Close the gap between a robotic mower's shell and the grass, round the nose and along both sides as far as the drive wheels. One piece, 30,000 a year.

Datum: ground under the rear axle, y rearward, both sides alike.
- The shell's rim runs in plan through (0,−448), (82,−441), (127,−427), (161,−396), (168,−356), (173,−255), (177,−195) and (181,−127). Its height is 70 + 0.045 × (y + 117).
- Screw bosses in the shell end at (±28,−429,74), (±137,−386,74), (±158,−222,100) and (±163,−150,82).
- Casters sweep a 57.5 mm radius round (±85,−315). The shell, with this part, moves 5 mm sideways and 9 mm back.
- Stay ahead of y = −115, and at least 30 mm off the ground.

It meets stones and edging with up to 115 N, in sun, mud and wet grass.

This edge hits things first, so it is moulded in PP, which bends and recovers where a stiffer plastic may crack.

A 3 mm wall starts 1 mm inside the shell's rim and leans in to 5 mm at its foot, 36 mm above the ground. There a flange 17 mm wide turns inward and stiffens the free edge. Such a flange on the shell itself would lock it onto its mould core, which is why the skirt is a piece of its own. At that width all along, the flange would stay about 5.4 mm from the casters' sweep, so the 5 mm of sideways float alone would only just leave them apart. With the shell 9 mm back as well, the slant of the sides (5 mm in 101) takes another 0.4 mm: next to nothing would be left, less than a moulding this size can vary, and the flange could rub on the caster wheels. So it is cut back to 14 mm wide beside the casters, from y = −356 to −264, which leaves about 3 mm with the shell pushed both ways. The cut's ends slope out to the full width, so that no square notch weakens the free edge.

Eight hollow towers rise from the flange to the shell's bosses. Their ends are 12.4 mm across, with a 3 mm seat for a 3.9 mm screw driven from below. A 115 N hit between two of them puts about 58 N on each.

The skirt ends at about y = −121, so it still clears the wheels when the shell is pushed back 9 mm.

The part in build123d (millimetres):

```python
"""Skirt."""

import math
from functools import cache
from build123d import *

WALL = 3
CLEAR_D = 4.3
SHELL_LINES = [
    ((0, -448), (0, -438, 85), 0.35, 0.68, (0, -428, 93), 0.8, (0, -409, 168), (0, -396, 176), (0, -330, 191), (0, -237, 207), 0, 0),
    ((46, -446), (47, -436, 84), 0.35, 0.68, (45, -427, 92), 0.8, (58, -407, 167), (42, -394, 175), (26, -328, 191), (22, -237, 207), 20, 8),
    ((82, -441), (82, -435, 67), 0.35, 0.68, (69, -422, 77), (71, -404, 147), (72, -396, 160), (58, -382, 173), (40, -322, 191), (38, -237, 207), 20, 8),
    ((127, -427), (125, -421, 68), 0.35, 0.68, (109, -405, 79), (108, -391, 133), (106, -384, 147), (70, -364, 177), (48, -310, 192), (47, -237, 206), 22, 18),
    ((161, -396), (157, -391, 71), 0.35, 0.68, (124, -394, 87), (123, -381, 128), (120, -375, 143), (76, -348, 179), (52, -296, 195), (52, -234, 206), 22, 12),
    ((168, -356), (154, -360, 125), 0.5, 0.75, (128, -362, 139), 0.5, (125, -359, 146), (79, -330, 182), (55, -278, 198), (54, -226, 207), 20, 9),
    ((173, -255), (161, -255, 143), (145, -247, 159), (142, -249, 162), (138, -250, 166), 0.5, (137, -250, 173), (88, -255, 195), (62, -232, 205), (56, -205, 210), 20, 9),
    ((177, -195), (172, -195, 94), (150, -180, 106), (146, -182, 174), (142, -183, 180), 0.5, (141, -183, 189), (96, -180, 205), (74, -172, 212), (60, -160, 215), 20, 9),
    ((181, -127), (177, -123, 98), (153, -126, 108), (151, -121, 185), (147, -121, 191), 0.5, (146, -119, 203), (104, -116, 215), (84, -114, 219), (65, -112, 221), 4, 3),
    ((189, -120), (186.5, -117, 101), (186, -116, 114), (185, -113, 160), (184.5, -109, 178), 0.5, (184, -101, 201), (146, -106, 219), (102, -98, 219), (66, -96, 222), 4, 5),
    ((189, -70), (186.5, -70, 101), (186, -70, 114), (185, -70, 160), (184.5, -70, 178), 0.5, (184, -72, 217), (150, -74, 228), (100, -72, 222), (67, -70, 224), 20, 20),
    ((185, -10), (184, -10, 101), (184, -10, 114), (183, -10, 160), (183, -10, 178), 0.5, (182, -10, 222), (156, -15, 233), (98, -18, 226), (70, -20, 227), 40, 40),
    ((183, 58), (182, 57, 104), (182, 56, 116), (181, 55, 162), (181, 54, 180), 0.5, (180, 48, 221), (156, 46, 234), (96, 38, 228), (72, 28, 228), 14, 14),
    ((178, 123), (177, 120, 104), (177, 118, 126), (176, 109, 160), (176, 103, 178), 0.5, (175, 84, 207), (149, 79, 222), (92, 68, 224), (71, 48, 227), 8, 8),
    ((125, 146), (124, 144, 104), (123, 143, 128), (121, 137, 166), (119, 129, 185), 0.5, (116, 108, 207), (106, 89, 219), (76, 74, 224), (60, 53, 227), 30, 30),
    ((55, 152), (55, 150, 104), (55, 149, 128), (54, 142, 170), (53, 134, 188), 0.5, (52, 113, 208), (50, 92, 221), (42, 76, 226), (34, 54, 228), 30, 30),
    ((0, 153), (0, 151, 104), (0, 150, 128), (0, 143, 170), (0, 135, 188), 0.5, (0, 114, 208), (0, 93, 221), (0, 76, 226), (0, 54, 228), 0, 0),
]
SHOULDER = 8
DECK_LINE = 10
PATCH_ENDS = (2, 5, 7, 10, 13)
BEAD_HEIGHT = 5
BEAD_STEP = 1.8
LIP_DEPTH = 9
RIM_Y, RIM_Z, RIM_RISE = -117, 70, 0.045
SKIRT_Z, SKIRT_END, SKIRT_FLANGE = 36, -121, 17
SKIRT_RELIEF = [(141, -374), (149, -356), (153.5, -264), (147, -247)]  # beside a caster: the flange is 14 wide between the middle two corners
SKIRT_SCREWS = [(s * x, y, z) for x, y, z in ((28, -429, 74), (137, -386, 74), (158, -222, 100), (163, -150, 82)) for s in (1, -1)]


def slope(degrees):
    return math.tan(math.radians(degrees))


def section(*corners, plane=Plane.XZ, radius=0):
    """A polygon to revolve or extrude; on the XZ plane its corners are (radius, height)."""
    with BuildSketch(plane) as sketch:
        face = Face(Wire.make_polygon(corners))
        add(face if face.normal_at().Z > 0 else Face(Wire.make_polygon(corners[::-1])))
        if radius:
            fillet(sketch.vertices(), radius)
    return sketch.sketch


def peg(d, root, tip, draft=1.0, mode=Mode.ADD):
    """A drafted boss or pocket at each current location, d across at its tip."""
    radii = (d / 2 + abs(tip - root) * slope(draft), d / 2)
    with Locations((0, 0, (root + tip) / 2)):
        Cone(*(radii if tip > root else radii[::-1]), abs(tip - root), mode=mode)


def rod(d, start, end, mode=Mode.ADD):
    with Locations((0, 0, (start + end) / 2)):
        Cylinder(d / 2, abs(end - start), mode=mode)


def bore(d, start, end):
    rod(d, start, end, Mode.SUBTRACT)


def rim_height(y):
    return RIM_Z + RIM_RISE * (y - RIM_Y)


def outward(points, k):
    """The level direction that points out of a half outline at its corner k."""
    if k in (0, len(points) - 1):
        return Vector(0, 1 if k else -1, 0)
    ways = [Vector(b[1] - a[1], a[0] - b[0], 0).normalized() for a, b in (points[k - 1:k + 1], points[k:k + 2])]
    return (ways[0] + ways[1]).normalized()


@cache
def shell_net():
    """The corners of the shell's facets, station by station, with the bead at the rim and the lip of the opening."""
    net = []
    for k, (rim, *lines, _, _) in enumerate(SHELL_LINES):
        foot, out = Vector(*rim, rim_height(rim[1])), outward([row[0] for row in SHELL_LINES], k)
        points = [foot, foot + Vector(0, 0, BEAD_HEIGHT) - out * 0.3, foot + Vector(0, 0, BEAD_HEIGHT + BEAD_STEP) - out * BEAD_STEP]
        for j, p in enumerate(lines):
            before, after = (next((Vector(q) for q in some if isinstance(q, tuple)), None) for some in (lines[j::-1], lines[j:]))
            points.append(before if isinstance(p, tuple) else before + (after - before) * p)
        net.append([*points, points[-1] - Vector(0, 0, LIP_DEPTH) - outward([row[-3][:2] for row in SHELL_LINES], k) * 1.2])
    return net


def share(a, b, blend):
    return min(blend / (b - a).length, 0.44)


def crease_curve(points, line):
    """One crease line through the stations: straight between them, and blended at each."""
    sizes = [row[line] for row in shell_net()]
    blends = [row[-2] if line < 3 else row[-1] if line <= SHOULDER else 100 if line == DECK_LINE else max(row[-1], 14) for row in SHELL_LINES]
    spans = [[points[0]]]
    for k, (a, b) in enumerate(zip(points, points[1:])):
        first, last = (share(*sizes[k:k + 2], blends[i]) for i in (k, k + 1))
        start = Vector(b.X * 0.3, a.Y, a.Z) if k == 0 else a + (b - a) * first
        end = Vector(a.X * 0.3, b.Y, b.Z) if k == len(points) - 2 else b + (a - b) * last
        spans[-1].append(start)
        if k in PATCH_ENDS:
            spans[-1].append((start + end) / 2)
            spans.append([(start + end) / 2])
        spans[-1] += [end, b]
    return Wire([Edge.make_bspline(poles, [0, 0, *range(len(poles) - 1), *[len(poles) - 2] * 2], 2) for poles in spans])


def band(*curves):
    """A facet between two curves, or a blend through three."""
    if len(curves) == 2:
        return [Face.make_surface_from_curves(a, b) for a, b in zip(*(curve.edges() for curve in curves))]
    return list(Shell.make_loft(curves).faces())


def half_face(curve):
    return [Face(Wire([*curve.edges(), Edge.make_line(curve @ 1, curve @ 0)]))]


def sewn(half, more=()):
    """The solid that a left half of faces, its mirror image and some more faces enclose."""
    return Solid(Shell([*half, *(face.mirror(Plane.YZ) for face in half), *more]))


def rim_body(top_inset, foot_inset, foot):
    """A body whose top follows the shell's rim, and whose foot is level."""
    rim = [row[0] for row in SHELL_LINES]
    top, low = ([Vector(*p) - outward(rim, k) * inset for k, p in enumerate(rim)] for inset in (top_inset, foot_inset))
    top, low = crease_curve([Vector(p.X, p.Y, rim_height(p.Y)) for p in top], 0), crease_curve([Vector(p.X, p.Y, foot) for p in low], 0)
    return sewn(band(low, top) + half_face(top) + half_face(low))


def skirt_end():
    return section((SKIRT_END + 1, SKIRT_Z), (200, SKIRT_Z), (200, 100), (SKIRT_END - 1, 100), plane=Plane.YZ)


@cache
def make_skirt():
    with BuildPart() as skirt:
        add(rim_body(1, 5, SKIRT_Z))
        add(rim_body(1 + WALL, 5 + WALL, SKIRT_Z + WALL - 0.2).moved(Pos(0, 0, 0.2)), mode=Mode.SUBTRACT)
        add(rim_body(5 + SKIRT_FLANGE - 1, 5 + SKIRT_FLANGE, SKIRT_Z - 5), mode=Mode.SUBTRACT)
        relief = section(*SKIRT_RELIEF, *((-x, y) for x, y in reversed(SKIRT_RELIEF)), plane=Plane.XY.offset(SKIRT_Z))
        extrude(relief, amount=2 * WALL, both=True, mode=Mode.SUBTRACT)  # room for the casters when the shell floats
        extrude(skirt_end(), amount=200, both=True, mode=Mode.SUBTRACT)
        for x, y, joint in SKIRT_SCREWS:  # screw towers
            with Locations((x, y)):
                peg(12.4, SKIRT_Z, joint)
                peg(8.4, SKIRT_Z, joint - WALL, mode=Mode.SUBTRACT)
                bore(CLEAR_D, SKIRT_Z, joint)
    return skirt.part


result = make_skirt()
```
